- Ties the two legs at one end of a small belt conveyor together and holds them down on a slotted table.
- Datum: the conveyor's centre line, on the table.
- The legs are upright plates 52 mm wide, with inner faces 35 mm to each side. Each has two M4 clearance holes, 5 mm above the table and 16 mm either side of the leg's middle.
- The table's slots run along the conveyor, 15 mm to one side of the centre line and 25 mm to the other, and take M6 nuts.
- Belt pull is up to 72 N, shared by two feet.
- A hex key must reach the table screws from above.
- 120 a year.

What sets this part is the 70 mm between the legs: its two ends are the faces that keep them parallel. I laser-cut a 72 x 52 mm rectangle from 10 mm 6061-T6, mill both ends square to bring it to 70 mm, and machine the holes afterwards. The laser's own edge won't do there: 0.2 mm out of square over the 10 mm thickness would lean a leg by 2 mm at 100 mm up.

Each end has two M4 threads at ±16 mm, 10 mm deep, in the middle of the thickness. That puts them 5 mm above the table, in line with the legs' holes, and leaves 3 mm of metal above and below the thread.

Two 6.6 mm holes for the table screws lie at -15 and +25 mm. They look lopsided, but the slots lie there and the conveyor's line is fixed. The outer screw's 10 mm head still clears the leg by 5 mm. The M4 threads lie to either side of these holes, so they don't meet. The part is anodised.

The part in build123d (millimetres):

```python
"""Conveyor foot."""

import math
from collections import namedtuple
from functools import cache
from build123d import *

LEAD_IN = 0.5  # chamfer on seats and pilots
PITCH = {3: 0.5, 4: 0.7, 5: 0.8, 6: 1, 8: 1.25, 10: 1.5, 12: 1, 16: 1.5, 22: 1.5, 40: 1.5}  # from M12 the fine threads of sensors and bushes
TAP_DRILL = {3: 2.5, 4: 3.3, 5: 4.2, 6: 5, 8: 6.8, 10: 8.5, 12: 11}
CLEAR = {3: 3.4, 4: 4.5, 5: 5.5, 6: 6.6, 8: 9, 10: 11}
SLOT_PITCH = 40
PLATE = 10
BELT_X = 355
CONVEYOR_IN = 70
SIDE_W = 52
X, Y, Z = Vector(1, 0, 0), Vector(0, 1, 0), Vector(0, 0, 1)
Cut = namedtuple("Cut", "kind at into d depth core across", defaults=(0, None))
OBLONG = ("face", "pocket", "slot")


def frame(at, z, x=None):
    z = Vector(z)
    return Plane(Vector(at), x_dir=x or (Y if abs(z.X) > 0.9 else X), z_dir=z).location


def point(place, at):
    return (place * Pos(Vector(at))).position


def way(place, direction):
    return point(place, direction) - place.position


def cuts(kind, place, spots, d, depth, core=0, z=0):
    """One feature at each spot of a face whose outward normal is the z of place."""
    return [Cut(kind, point(place, (*s, z)), way(place, -Z), d, depth, core, way(place, X)) for s in spots]


def pitch_of(cut):
    return cut.core or PITCH[cut.d]


def drilled_depth(cut):
    return cut.depth + 2.5 * pitch_of(cut) if cut.kind == "tap" else cut.depth + 0.6 * (cut.kind == "ream")


def tool(cut):
    """The room that a feature takes out."""
    kind, depth, r = cut.kind, cut.depth, 0 if cut.kind in OBLONG else cut.d / 2
    with BuildPart() as room:
        if not r:
            with BuildSketch():
                if kind == "slot":
                    SlotOverall(max(cut.d), min(cut.d), rotation=90 * (cut.d[0] < cut.d[1]))
                else:
                    RectangleRounded(*cut.d, cut.core) if cut.core else Rectangle(*cut.d)
            extrude(amount=depth)
        else:
            core = TAP_DRILL[cut.d] / 2 if kind == "tap" else r - 0.1 * (kind == "ream")
            end, inner = drilled_depth(cut), cut.core / 2
            if kind == "sink":
                outline = [(0, 0), (r, 0), (0, r)]
            elif kind == "seat":
                outline = [(0, 0), (r + LEAD_IN, 0), (r, LEAD_IN), (r, depth), (0, depth)]
            elif kind == "spigot":
                outline = [(inner - LEAD_IN, 0), (r, 0), (r, depth), (inner, depth), (inner, LEAD_IN)]
            elif kind == "shoulder":
                outline = [(inner, 0), (r, 0), (r, depth), (inner, depth)]
            elif kind in ("tap", "ream"):
                outline = [(0, 0), (r, 0), (r, depth), (core, depth), (core, end), (0, end + 0.6 * core)]
            else:
                outline = [(0, 0), (r, 0), (r, depth), (0, depth + 0.6 * r * (kind == "blind"))]
            with BuildSketch(Plane.XZ):
                Polygon(*outline, align=None)
            revolve(axis=Axis.Z)
    return frame(cut.at, cut.into, cut.across) * room.part


def machine(features):
    """Takes the features out of the part that is being built."""
    add([tool(cut) for cut in features], mode=Mode.SUBTRACT)


def plate(outline, t, features=()):
    with BuildPart() as piece:
        extrude(outline, amount=t, dir=Z)
        if features:
            machine(features)
    return piece.part


def blank(w, h, r=2, x=0, y=0, holes=(), slots=(), windows=()):
    """A flat outline with round holes (x, y, d), slots (x, y, length, width, angle) and windows (x, y, w, h, r)."""
    with BuildSketch() as flat:
        with Locations((x, y)):
            RectangleRounded(w, h, r) if r else Rectangle(w, h)
        for *at, d in holes:
            with Locations(tuple(at)):
                Circle(d / 2, mode=Mode.SUBTRACT)
        for *at, length, width, angle in slots:
            with Locations(tuple(at)):
                SlotOverall(length, width, rotation=angle, mode=Mode.SUBTRACT)
        for *at, wide, high, radius in windows:
            with Locations(tuple(at)):
                RectangleRounded(wide, high, radius, mode=Mode.SUBTRACT)
    return flat.sketch


def top(z):
    return Pos(0, 0, z)


def edge_taps(at, out, spots, size, t, depth=10):
    """Tapped holes in the middle of a plate's edge; the edge faces out, at that distance from the origin."""
    along = X if abs(out.Y) else Y
    return [Cut("tap", out * at + along * s + Z * t / 2, -out, size, depth, 0, Z) for s in spots]


def pair(pitch):
    return -pitch / 2, pitch / 2


CONVEYOR_FOOT_SCREWS = [(SIDE_W / 2 + x, PLATE / 2) for x in pair(32)]


def nearest_slot(x):
    return SLOT_PITCH * (math.floor(x / SLOT_PITCH) + 0.5)


CONVEYOR_BOLTS = [(nearest_slot(BELT_X + x) - BELT_X, 0) for x in pair(SLOT_PITCH)]
CONVEYOR_FOOT_CUTS = ([c for out in (X, -X) for c in edge_taps(CONVEYOR_IN / 2, out, [x - SIDE_W / 2 for x, _ in CONVEYOR_FOOT_SCREWS], 4, PLATE)]
                      + cuts("drill", top(PLATE), CONVEYOR_BOLTS, CLEAR[6], PLATE))


def conveyor_foot_outline():
    return blank(CONVEYOR_IN, SIDE_W, 0)


@cache
def make_conveyor_foot():
    return plate(conveyor_foot_outline(), PLATE, CONVEYOR_FOOT_CUTS)


result = make_conveyor_foot()
```
